- Closes the filling neck of a 25 L clean-water tank on a cleaning robot.
- Neck: plastic, 46 mm outside, 36 mm bore, plain inside; it stands 15 mm above the deck.
- Staff in gloves take the cap off at every filling, with one hand.
- A pump draws up to 2 L/min from the tank, which has no other vent.
- Nearby: a wall 36 mm from the neck's axis on one side; an emergency stop button, 40 mm across, with its centre 82 mm away.
- The tank is not under pressure. Spray and wiping water should stay out.
- Dilute disinfectant inside and out.
- 300 a year.

No pressure acts on the cap, so it needs neither thread nor seal: a plug that drops into the neck is quickest with gloves on. The plug is 35 mm in diameter in the 36 mm bore and 16 mm deep, so it lifts out freely but doesn't tip off.

The head is 54 mm across. It overhangs the neck by 4 mm all round, which sheds water and gives the fingers an edge, and it stays 9 mm clear of the wall. It is 12 mm high, and a 3 mm chamfer takes off its upper corner.

Air must come in behind the water. A 3 mm hole through the middle would let it in, but would open upward in the flat top, and spray and wiping water would run through it into the tank.

So the vent is a groove 5 mm wide, milled from the plug's end: 3 mm deep down the plug's side, then 3 mm deep across the underside of the head to 25 mm from the axis. There it breathes under the overhang, past the neck's rim and behind a 2 mm lip. With the cap pushed to one side about 5 mm² stays open. At 2 L/min the air moves at 33 cm³/s / 5 mm² = 6.6 m/s, so hardly any vacuum builds up.

HDPE stands the disinfectant. For 300 a year the cap is turned from 60 mm bar and its groove milled, as a mould would not pay. Blue marks it as the clean-water filler.

The model, in FreeCAD:

```python
"""Filler cap."""

import FreeCAD as App
import Part
from FreeCAD import Vector

TANK_WALL = 5
FILLER_D = 46
FILLER_CAP = [(0, -16), (FILLER_D - 2 * TANK_WALL - 1, -16, 1.5), (FILLER_D - 2 * TANK_WALL - 1, 0), (54, 0, 0.5), (54, 12, 3), (0, 12)]
VENT_W, VENT_DEPTH, VENT_REACH = 5, 3, 25  # a groove down the plug and out under the head; its reach is from the axis


def chamfered(profile):
    """The (r, z) corners of a turned outline given as (diameter, z) or (diameter, z, chamfer)."""
    points, out = [Vector(p[0] / 2, p[1], 0) for p in profile], []
    for k, (point, given) in enumerate(zip(points, profile)):
        near = (points[k - 1], points[(k + 1) % len(points)])
        out += [point + (other - point).normalize() * given[2] for other in near] if len(given) > 2 else [point]
    return [(round(p.x, 4), round(p.y, 4)) for p in out]


def half_section(profile):
    points = [Vector(r, 0, z) for r, z in chamfered(profile)]
    return Part.Face(Part.makePolygon(points + points[:1]))


cap = half_section(FILLER_CAP).revolve(Vector(0, 0, 0), Vector(0, 0, 1), 360)
end, floor = FILLER_CAP[0][1], FILLER_CAP[1][0] / 2 - VENT_DEPTH

# the vent, as a cutter mills it from the plug's end
r = VENT_W / 2
x1, x2 = floor + r, VENT_REACH - r
slot = Part.Wire([
    Part.LineSegment(Vector(x1, -r, end), Vector(x2, -r, end)).toShape(),
    Part.Arc(Vector(x2, -r, end), Vector(VENT_REACH, 0, end), Vector(x2, r, end)).toShape(),
    Part.LineSegment(Vector(x2, r, end), Vector(x1, r, end)).toShape(),
    Part.Arc(Vector(x1, r, end), Vector(floor, 0, end), Vector(x1, -r, end)).toShape(),
])
vent = Part.Face(slot).extrude(Vector(0, 0, VENT_DEPTH - end))

result = cap.cut(vent).removeSplitter()
Part.show(result)
```
